Front skin of a keypad used with gloves and wiped with dilute isopropanol. Datum: 3 mm above the centre of the 180 x 102 mm keypad that it covers.
- Keys: X ±16, ±37, ±58 by Y 10, -8, -26, -44, leaving out (-16, 10) and (-58, 10). The operator should feel each one.
- Under each key is a snap dome with a 4 mm crown. At rest the crown's top, with its 0.05 mm cover film, is 0.25 mm above the skin's underside. It snaps at 2.5 N and moves 0.5 mm to close.
- Free play over the dome 0.1 mm; total key force 2 to 5 N; 100,000 presses.
- The skin is bonded all round each key, outside an 18 x 15 mm opening.
- A display is read through it at (0, 28.5), over 66 x 12 mm.
- No fluid may pass.

One unbroken sheet keeps fluid out, so keys and window are all part of the same clear film. I choose a formable polyester-blend switch film, 0.254 mm thick, and press the keys into it warm.

Each key is a shallow cone, 14 mm across at the base and 4 mm at the top, to match the dome's crown. It stands 0.35 mm high, which puts its underside 0.1 mm above the crown. Pressed home, it has moved 0.6 mm and lies 0.25 mm below the film's plane. The slant is only 0.012 mm longer than its 5 mm flat length, about 0.25%, so the cone rolls through without much stretch. A flat film would have to stretch on every press.

The film should add about 1.2 N to the dome's 2.5, which lands inside 2 to 5 N. That force and the life need testing.

The part in CadQuery (millimetres):

```python
"""Overlay."""

import cadquery as cq

MIDDLE = (0, -3)
KEYPAD = (180, 102)
KEYPAD_R = 1
OVERLAY_T = 0.254
KEY_X, KEY_Y, BLOCK_X, BLOCK_Y = 21, 18, 37, -17
NUMBER_KEYS = [(BLOCK_X + i * KEY_X, BLOCK_Y + j * KEY_Y) for j in (1.5, 0.5, -0.5, -1.5) for i in (-1, 0, 1)]
FUNCTION_KEYS = [(-BLOCK_X + i * KEY_X, BLOCK_Y + j * KEY_Y) for j in (-0.5, -1.5) for i in (-1, 0, 1)]
ARROW_KEYS = [(-BLOCK_X + i * KEY_X, BLOCK_Y + j * KEY_Y) for i, j in ((0, 1.5), (-1, 0.5), (0, 0.5), (1, 0.5))]
KEYS = NUMBER_KEYS + FUNCTION_KEYS + ARROW_KEYS
KEY_D = 14
KEY_TOP = 4
EMBOSS = 0.35


def embossed(flat, thickness, form):
    """A film, raised over the form at every key."""
    forms = cq.Workplane("XY").pushPoints(KEYS).eachpoint(lambda loc: form.moved(loc), True)
    return flat.union(forms.translate((0, 0, thickness))).cut(forms)


def key_pillow():
    return cq.Solid.makeCone(KEY_D / 2, KEY_TOP / 2, EMBOSS)


flat = (
    cq.Workplane("XY")
    .center(*MIDDLE)
    .rect(*KEYPAD)
    .extrude(OVERLAY_T)
    .edges("|Z")
    .fillet(KEYPAD_R)
)

result = embossed(flat, OVERLAY_T, key_pillow())
```
